Three of a drone's eight arms also carry a landing leg. The arm is a straight tube gripped only by clamps with a 25 mm bore, each 6.8 mm wide.

Distances from the inner end, in mm:
- hub clamps at 3.5 and 61.5;
- leg clamps at 255 and 294, with the foot touching the ground at 416.5;
- motor clamps at 414.5 and 446.5;
- on one of the three, a receiver's clamps at 158.5 and 190.5.

Requirements:
- The aircraft weighs 7.1 kg. Dropped 100 mm onto one foot, it must not bend this arm, even if the arm is the only spring.
- Three motor wires and their plug, 19 × 8 mm, are drawn through the inside, and must not be cut by the ends.
- As light as the landing allows; 1,500 a year, outdoors.

The clamps fix the outside at 25 mm, and the last one ends at 449.9, so the length is 450. Alloy and wall remain to be chosen.

The foot is 355 mm outside the outer hub clamp. The tube bends between that clamp and the middle of the leg, so its stiffness at the foot is k = 3EI / (355³ − 142³). The force is W(1 + √(1 + 2hk/W)).

In 7075-T6, which typically yields at 503 MPa, a 1.2 mm wall gives 748 N and about 520 MPa: it bends. A 1.5 mm wall is stiffer and draws 814 N, but its 614 mm³ keep the stress to 471 MPa. The margin is small, and the minimum that standards guarantee for drawn tube can lie below this stress. The order therefore asks for a mill certificate that shows a yield of at least 480 MPa for each batch; tube below that is not used for these arms. Each tube weighs about 0.14 kg.

The bore is then 22 mm, and the plug measures 20.6 over its corners. Drawn tube is sawn, faced and anodised. Both edges of each end are chamfered 0.2 mm for the wires' sake. There are no cross holes to weaken it.

CAD program (OpenSCAD, mm):

```openscad
// Leg boom.

$fn = 96;

TUBE_D = 25;
TUBE_EDGE = 0.2;  // both edges of each cut end are broken, for hands and wires
BOOM_L = 450;
LEG_BOOM_WALL = 1.5;
length = BOOM_L;
wall = LEG_BOOM_WALL;

// Wall section: x is the radius, y runs along the tube.
module wall_profile() {
    outer = TUBE_D / 2;
    inner = outer - wall;
    polygon([
        [inner + TUBE_EDGE, 0],
        [outer - TUBE_EDGE, 0],
        [outer, TUBE_EDGE],
        [outer, length - TUBE_EDGE],
        [outer - TUBE_EDGE, length],
        [inner + TUBE_EDGE, length],
        [inner, length - TUBE_EDGE],
        [inner, TUBE_EDGE]
    ]);
}

rotate([90, 0, 90])
    rotate_extrude()
        wall_profile();
```
